A walking robot of up to 1.8 kg stands at times on one foot, and needs a sole under each: 600 a year, on dry indoor floors. Seen from the point under the ankle, the foot bracket above has a flat underside from 10 mm inward to 34 mm outward and 18 mm fore and aft, with M2 threads 3 mm inward and 25 mm outward, each 13 mm fore and aft. The ground contact must reach at least 45 mm fore and aft, 40 mm outward and 20 mm inward, must not cross the robot's middle 34 mm inward, and may have to carry the whole weight at the toe.

The weight at the toe decides the thickness. A flat plate of 5052-H32, 1.5 mm thick and 105 × 72 mm, reaches 52.5 mm fore and aft, 47 mm outward and 25 mm inward. That leaves 18 mm between two soles.

Four 26 mm holes lighten it. The weakest section runs through the front pair, 31 mm from the ankle, where 21.4 mm of width is left: 17.7 N × 21.5 mm / (21.4 × 1.5² / 6) = 47 MPa, a quarter of yield.

The plate is laser cut, then drilled and countersunk from below so that no screw head touches the floor. All corners are cut off and rounded, the outer ones more.

Front and rear are alike. Turned by 180°, the same piece therefore fits the opposite foot with its countersinks still underneath, and one spare serves both.

CAD program (build123d, mm):

```python
"""Sole."""

from functools import cache
from build123d import *

T = 1.5
M2_CLEAR = 2.2
SINK = 3.8
SOLE_T, SOLE_L, SOLE_IN, SOLE_OUT, SOLE_CORNER = T, 105, 25, 47, 14
SOLE_HOLE, SOLE_HOLE_PITCH = 26, (32, 68)  # lightening holes
SOLE_SCREWS = [(x, y) for x in (-3, 25) for y in (-13, 13)]  # outward and aft of the ankle


def outline(plane, *corners):
    """A polygon; a third number rounds that corner."""
    with BuildSketch(plane) as shape:
        Polygon(*[c[:2] for c in corners], align=None)
        for x, y, radius in [c for c in corners if len(c) > 2]:
            fillet(shape.vertices().sort_by_distance((x, y, 0))[0], radius)
    return shape.sketch


@cache
def make_sole():
    half, cut = SOLE_L / 2, SOLE_CORNER
    fore = [(-SOLE_IN, cut / 2 - half, 5), (cut / 2 - SOLE_IN, -half, 5), (SOLE_OUT - cut, -half, 8), (SOLE_OUT, cut - half, 8)]
    with BuildPart() as sole:
        extrude(outline(Plane.XY, *fore, *[(x, -y, r) for x, y, r in fore[::-1]]), SOLE_T)
        with Locations(((SOLE_OUT - SOLE_IN) / 2 - 1, 0)), GridLocations(*SOLE_HOLE_PITCH, 2, 2):
            Hole(SOLE_HOLE / 2)
        with Locations(*[Pos(x, y) * Rot(180, 0, 0) for x, y in SOLE_SCREWS]):
            CounterSinkHole(M2_CLEAR / 2, SINK / 2, counter_sink_angle=90)
    return sole.part


result = make_sole()
```
